The belt of a wearable back support hangs from a pivot at each hip. This part joins the right-hand pivot block to the belt. Positions are backward and upward from the hip axis, on the block's inner face; "in" is toward the wearer.

- Four M4 screws at (-8, 15), (8, 15), (-8, -20) and (8, -20).
- A 38 mm waist strap starts near (-98, -12), 32 mm in. It leads forward, down at 37°, and turned 31° in.
- A link of 3 mm wire for a back strap hangs at (37, 100), 17 mm in. It pulls up and 34° in.
- The waist strap pulls with up to 120 N, and the back strap with 250 N when a colleague grabs the harness.
- A thin plastic hip plate lies against the inner side, with a 4 mm rivet at (21, 35).
- It works next to a sweating body, and 800 are needed a year.

Two strap points and a bolted face lie in three planes, which is one sheet blank with two bends. It is laser-cut from 2.5 mm 5052, bent at 2.5 mm radius, which this alloy takes in bends as shallow as these, and anodised against sweat.

The tab for the waist strap is 56 mm wide and turned 31° in, so the strap pulls along it. It has two slots of 4 x 40 mm with 5 mm bars. On the end bar 120 N × (40 - 38 / 2) / 4 = 630 N mm, which gives 60 MPa.

The arm for the back strap leans 20° in, toward the line of pull. The pull then misses the arm's root by only about 20 mm. On a section 33 mm wide, 250 N × 20 mm gives about 145 MPa, below the yield of 193. Upright, it would bend far more. This load sets the sheet's thickness: at 1.9 mm the stress would be about 250 MPa, and the arm would hold just under 200 N, about a quarter short, with only the wearer's soft hip to back it. The rivet must grip 0.6 mm more than with that thinner sheet, which is asked of the hip plate's designer. The arm tapers to a round tip of 8 mm radius about a 6 mm eye, which lets the link swing.

The model, in build123d:

```python
"""Right belt bracket.

The left one is drawn, with x backward, and then mirrored: in the result x points forward, y up and z outward.
The hip axis runs through x = y = 0, and the pivot block's inner face lies at z = 2.5.
"""

import math
from collections import namedtuple
from functools import cache
from build123d import *

MOUNT_SCREWS = [(-8, 15), (8, 15), (-8, -20), (8, -20)]
BRACKET_T, BRACKET_R = 2.5, 2.5  # in thinner sheet, the arm would yield under the back strap's 250 N
BRACKET_TAB = (-56, 20, 217, 56, 64)  # the waist strap's tab: middle of its root, heading, width, length
TAB_TURN, ARM_ROOT, ARM_LEAN, ARM_EYE, ARM_EYE_D = 31, 54, 20, (37, 103), 6
ARM_TIP, ARM_RIVET = 8, (21, 35)
BELT_WEBBING = 38
SLOT_W = 4
BAR_W = 5
RIVET_D = 4
SIDEWAYS = Plane.YZ.location  # the plane across x, which cuts the flat at a bend


def sin(angle):
    return math.sin(math.radians(angle))


def cos(angle):
    return math.cos(math.radians(angle))


def outline(corners):
    """A flat face through corners (x, y, radius), each rounded by its radius."""
    points, turns = [Vector(x, y) for x, y, _ in corners], []
    for k, (*_, radius) in enumerate(corners):
        corner = points[k]
        back, ahead = (points[k - 1] - corner).normalized(), (points[(k + 1) % len(points)] - corner).normalized()
        half = back.get_angle(ahead) / 2
        reach = radius * cos(half) / sin(half)
        turns.append((corner + back * reach, corner + (back + ahead).normalized() * (radius / sin(half) - radius), corner + ahead * reach))
    edges = []
    for (start, middle, end), following in zip(turns, turns[1:] + turns[:1]):
        if (end - start).length > 1e-6:
            edges.append(Edge.make_three_point_arc(start, middle, end))
        if (following[0] - end).length > 1e-6:
            edges.append(Edge.make_line(end, following[0]))
    face = Face(Wire(edges))
    return face if face.normal_at().Z > 0 else -face


Bend = namedtuple("Bend", "x y heading angle radius k", defaults=[0.5])


def allowance(bend, thickness):
    return math.radians(abs(bend.angle)) * (bend.radius + bend.k * thickness)


def swing(bend, thickness, share=1):
    """Where the flat goes at that share of the way through a bend."""
    line, width = Pos(bend.x, bend.y) * Rot(0, 0, bend.heading), allowance(bend, thickness)
    axis = thickness + bend.radius if bend.angle > 0 else -bend.radius
    return line * Pos(-width / 2, 0, axis) * Rot(0, -share * bend.angle, 0) * Pos(width / 2 - share * width, 0, -axis) * line.inverse()


def folded(flat, thickness, *runs, apart=2):
    """Sheet, foam or webbing: a flat on z = 0, bent along runs of bends that each lead away from the origin; a bend's sections lie so far apart."""
    def line(bend, share):
        return Pos(bend.x, bend.y) * Rot(0, 0, bend.heading) * Pos((share - 0.5) * allowance(bend, thickness), 0)

    def cut(face, bend, share):
        beyond, before = face.split(Plane(line(bend, share) * SIDEWAYS), Keep.BOTH)
        return before, beyond

    def across(zone, bend, share):
        ruler = line(bend, share)
        chord = zone.intersect(ruler * Edge.make_line((0, -500), (0, 500)))
        hits = [Plane(ruler).to_local_coords(Vector(vertex)).Y for edge in chord for vertex in edge.vertices()]
        corners = [(0, min(hits), 0), (0, max(hits), 0), (0, max(hits), thickness), (0, min(hits), thickness)]
        return swing(bend, thickness, share) * ruler * Wire.make_polygon(corners)

    solids, base = [], flat
    for run in filter(None, runs):
        place, rest = Location(), base
        for k, bend in enumerate(run):
            panel, rest = cut(rest, bend, 0)
            zone, rest = cut(rest, bend, 1)
            if k:
                solids.append(place * Solid.extrude(panel, (0, 0, thickness)))
            else:
                base = panel
            steps = max(6, round(abs(bend.angle) / 15), round(allowance(bend, thickness) / apart))
            solids.append(place * Solid.make_loft([across(zone, bend, n / steps) for n in range(steps + 1)]))
            place *= swing(bend, thickness)
        solids.append(place * Solid.extrude(rest, (0, 0, thickness)))
    with BuildPart() as part:
        add(Solid.extrude(base, (0, 0, thickness)).fuse(*solids, glue=True, tol=1e-4))
    return part.part


TAB = Pos(*BRACKET_TAB[:2]) * Rot(0, 0, BRACKET_TAB[2])
TAB_W, TAB_L = BRACKET_TAB[3:]
TAB_BEND = Bend(*BRACKET_TAB[:3], -TAB_TURN, BRACKET_R, 0.43)
ARM_BEND = Bend(ARM_EYE[0], ARM_ROOT, 90, -ARM_LEAN, BRACKET_R, 0.43)


def bracket_flat():
    def tab(x, y, radius):
        return *tuple((TAB * Pos(x, y)).position)[:2], radius

    x, y = ARM_EYE
    with BuildSketch() as flat:
        add(outline([(x + ARM_TIP, y + ARM_TIP, ARM_TIP), (x - ARM_TIP, y + ARM_TIP, ARM_TIP), (x - 22, ARM_ROOT - 14, 8), tab(-10, -TAB_W / 2, 6), tab(TAB_L, -TAB_W / 2, 4), tab(TAB_L, TAB_W / 2, 4),
                     tab(-8, TAB_W / 2, 4), (-13, -34, 6), (22, -34, 6), (x + 12, ARM_ROOT - 14, 30)]))
        with Locations(*[TAB * Pos(TAB_L - BAR_W - SLOT_W / 2 - k * (BAR_W + SLOT_W), 0) for k in (0, 1)]):
            RectangleRounded(SLOT_W, BELT_WEBBING + 2, 1, mode=Mode.SUBTRACT)
        with Locations(ARM_EYE):
            Circle(ARM_EYE_D / 2, mode=Mode.SUBTRACT)
        with Locations(ARM_RIVET):
            Circle(RIVET_D / 2, mode=Mode.SUBTRACT)
        with Locations(*MOUNT_SCREWS):
            Circle(4.5 / 2, mode=Mode.SUBTRACT)
    return flat.sketch.face()


@cache
def make_left_belt_bracket():
    return folded(bracket_flat(), BRACKET_T, [TAB_BEND], [ARM_BEND])


piece = make_left_belt_bracket()

with BuildPart() as part:
    add(piece)
    mirror(about=Plane.YZ, mode=Mode.REPLACE)

result = part.part
```
